In a small servo's gear train, this idle gear passes the drive to the output wheel. Heights are from the output wheel's lower face.
- It turns on a fixed, greased 1.5 mm steel pin. Another gear on the same pin ends at height 0, and the case stops it at 6.8.
- It drives the output wheel: 32 teeth, module 0.5, shift −0.2, height 0 to 3.7, centres 11.0. Ratio 12:32.
- It is driven by a pinion: 12 teeth, module 0.4, shift +0.35, ending at 6.6, centres 9.6. Ratio 12:36.
- Both mates are PA6-GF30, with 20° pressure angle.
- Above its wheel the output's shaft is 6.7 mm thick.
- 0.15 N m at stall, about 200 rpm running.
- Up to 50 °C, damp air.
- 100,000 a year.

With glass-filled nylon on both sides, I choose PBT-GF30. It has the strength for 50 N at the output teeth (0.15 N m at the pinion's 3.0 mm pitch radius), and like doesn't rub on like.

The lower part is a 12-tooth pinion, 4.2 mm long, so the wheel above it passes 0.5 mm over the output wheel. That wheel has 36 teeth and is 2.4 mm thick. Its profile is shifted by −0.3, which keeps it to 15.0 mm across and leaves 0.2 mm to the output's shaft. The pinion's shift of +0.2 thickens its roots, where the stress is highest.

Total height is 6.6 mm, for 0.2 mm of float. The bore runs right through at 1.53 mm, so the pin guides the whole length. Its lower mouth is chamfered, as is the pinion's free end, because the gear goes on blind into the output's teeth.

The model, in CadQuery:

```python
"""Gear 3."""

from math import acos, cos, pi, radians, sin, tan
import cadquery as cq

draft_angle = 0.5
blend_r = 0.6
lead_in = 0.3
meshes = [(0.3, (10, 53), (0.3, 0.23), (1.0, 0.95), 0.22, 1.0),
          (0.3, (11, 52), (0.55, 0.0), (0.9, 1.2), 0.22, 1.7),
          (0.4, (12, 36), (0.35, -0.3), (1.0, 1.0), 0.15, 2.4),
          (0.5, (12, 32), (0.2, -0.2), (1.0, 1.0), 0.1, 3.7)]
pressure_angle, tip_clearance, tooth_lead_in = 20, 0.3, 0.3  # shifts, addenda, backlash and tip clearance are in modules
PINION, WHEEL = 0, 1
modules, tooth_counts, shifts, addenda, backlashes, face_widths = zip(*meshes)
deck_z = 23.2
thrust_h = 0.3
gear_gap = 0.5
gear1_z = deck_z + thrust_h
gear2_z = gear1_z + face_widths[0] + gear_gap
gear3_z, gear3_dish, gear3_dish_radii = gear2_z + face_widths[1] + gear_gap, 1.0, (4.0, 5.4)
gears_top_z = gear3_z + face_widths[3] + gear_gap + face_widths[2]
middle_pin_d = 1.5
pin_play = 0.03


def polar(r, angle):
    return r * cos(angle), r * sin(angle)


def gear_outline(mesh, member, z=0):
    """Involute teeth with rounded roots, the first on +x, of a mesh's PINION or WHEEL."""
    module, teeth, moved = modules[mesh], tooth_counts[mesh][member], shifts[mesh][member]
    addendum, dedendum = addenda[mesh][member], addenda[mesh][1 - member] + tip_clearance
    pressure, pitch_r = radians(pressure_angle), module * teeth / 2
    base, tip, root = pitch_r * cos(pressure), pitch_r + module * (addendum + moved), pitch_r - module * (dedendum - moved)
    foot = max(base, root + 0.2 * module)
    thickness = module * (pi / 2 + 2 * moved * tan(pressure) - backlashes[mesh] / 2)

    def half_angle(r):
        slope = acos(base / r)
        return thickness / (2 * pitch_r) + tan(pressure) - pressure - tan(slope) + slope

    flank, step = (foot, (foot + tip) / 2, tip), 2 * pi / teeth
    outline = cq.Workplane("XY", origin=(0, 0, z)).moveTo(*polar(foot, -half_angle(foot)))
    for centre in (k * step for k in range(teeth)):
        rising = [polar(r, centre - half_angle(r)) for r in flank]
        falling = [polar(r, centre + half_angle(r)) for r in reversed(flank)]
        outline = (
            outline.threePointArc(rising[1], rising[2])
            .lineTo(*falling[0])
            .threePointArc(falling[1], falling[2])
            .threePointArc(polar(root, centre + step / 2), polar(foot, centre + step - half_angle(foot)))
        )
    return outline.close()


def turned(points):
    """A solid of revolution about the gear's axis, from (radius, height) points."""
    return cq.Workplane("XZ").polyline(points).close().revolve(360, (0, 0), (0, 1))


def moulded_pinion(mesh, height):
    """A pinion on its wheel; the teeth are chamfered at the free end, where they slide into mesh."""
    end_d = modules[mesh] * (tooth_counts[mesh][PINION] + 2 * (addenda[mesh][PINION] + shifts[mesh][PINION])) - 2 * tooth_lead_in
    envelope = turned([(0, 0), (end_d / 2, 0), (end_d / 2 + height, height), (0, height)])
    return gear_outline(mesh, PINION).extrude(height).intersect(envelope)


height = gears_top_z - gear3_z
wheel_z = height - face_widths[2]

# The dish narrows on the way in by the draft, and its floor edges are rounded
inner_r, outer_r = gear3_dish_radii
narrowing = gear3_dish * tan(radians(draft_angle))
dish = (
    turned([(inner_r, wheel_z), (outer_r, wheel_z),
            (outer_r - narrowing, wheel_z + gear3_dish), (inner_r + narrowing, wheel_z + gear3_dish)])
    .faces(">Z").edges().fillet(blend_r)
)

bore = cq.Workplane("XY").circle((middle_pin_d + pin_play) / 2).extrude(height)

result = (
    gear_outline(2, WHEEL, wheel_z).extrude(face_widths[2])
    .cut(dish)
    .union(moulded_pinion(3, wheel_z))
    .cut(bore)
    .edges(cq.selectors.NearestToPointSelector((0, 0, 0))).chamfer(lead_in)
)
```
